Inside a potted door magnet, fine coil wire has to be joined to a thick lead. This pin is the joint, two to a magnet.

Datum: rear face of the plastic lug that holds it.
- Lug: 2 mm thick, with a 1.19 mm hole; the pin is pressed in from the rear and must not turn or pull through during soldering.
- Soldered to it, measured forward from the datum: a 0.27 mm coil wire at about 2.4 mm, a lead 2.4 mm across centred at 5 mm, and a 0.6 mm varistor leg lapping it from 7.4 to 10.4 mm.
- The neighbouring pin is 5 mm away, centre to centre.
- Room: 13 mm forward and 1.5 mm behind the datum.
- Current: up to 0.44 A, continuous. Resin seals it afterwards.
- 100,000 a year.

Three soldered joints in a row set the length. The shank reaches 10.5 mm forward of the lug's rear face, just past the end of the varistor leg. With the 0.5 mm head the pin is 11 mm long.

Brass C260 heads well and takes solder, and tin plating over a nickel or copper undercoat keeps it solderable in store. Without the undercoat, zinc from the brass would creep through the tin and spoil it. At this number the pin is cold headed from wire in one blow, then knurled under the head.

The shank is 1.2 mm across, 0.01 mm over the hole. That is only 0.005 mm a side, too little to keep the pin from turning. So a straight knurl under the head, 1.5 mm long and 1.3 mm over its 16 crests, bites 0.055 mm a side into the plastic. It ends 0.5 mm short of the lug's front face, clear of the coil wire's joint. The 2 mm head seats on the lug, fixes the depth and stops the pin pulling through. A 0.3 mm chamfer at the tip leads it into the hole.

The model, in FreeCAD:

```python
"""Terminal, with a straight knurl under its head.

Z = 0 is the outer face of the head, and +Z runs forward along the shank.
The brief's datum, the lug's rear face, is at Z = 0.5, under the head.
"""

import FreeCAD as App
import Part
from FreeCAD import Vector

TERMINAL_D = 1.2
TERMINAL_L = 11
TERMINAL_HEAD, TERMINAL_HEAD_T = 2, 0.5
KNURL_D, KNURL_L = 1.3, 1.5                         # over the crests; grips the lug's 1.19 mm hole
KNURL_END = TERMINAL_HEAD_T + KNURL_L

# Four squares, each turned 22.5 degrees from the last, give the knurl its 16 crests
r = KNURL_D / 2
outline = Part.makePolygon([Vector(r, 0, 0), Vector(0, r, 0), Vector(-r, 0, 0), Vector(0, -r, 0), Vector(r, 0, 0)])
square = Part.Face(outline).extrude(Vector(0, 0, KNURL_END))
knurl = square.multiFuse(
    [square.rotated(Vector(0, 0, 0), Vector(0, 0, 1), turn) for turn in (22.5, 45, 67.5)]
).removeSplitter()

shank = Part.makeCylinder(TERMINAL_D / 2, TERMINAL_L - KNURL_END, Vector(0, 0, KNURL_END))
tip = [e for e in shank.Edges if e.CenterOfMass.z > TERMINAL_L - 0.01]
shank = shank.makeChamfer(TERMINAL_D / 4, tip)

head = Part.makeCylinder(TERMINAL_HEAD / 2, TERMINAL_HEAD_T)

result = shank.fuse(knurl).fuse(head).removeSplitter()
Part.show(result)
```
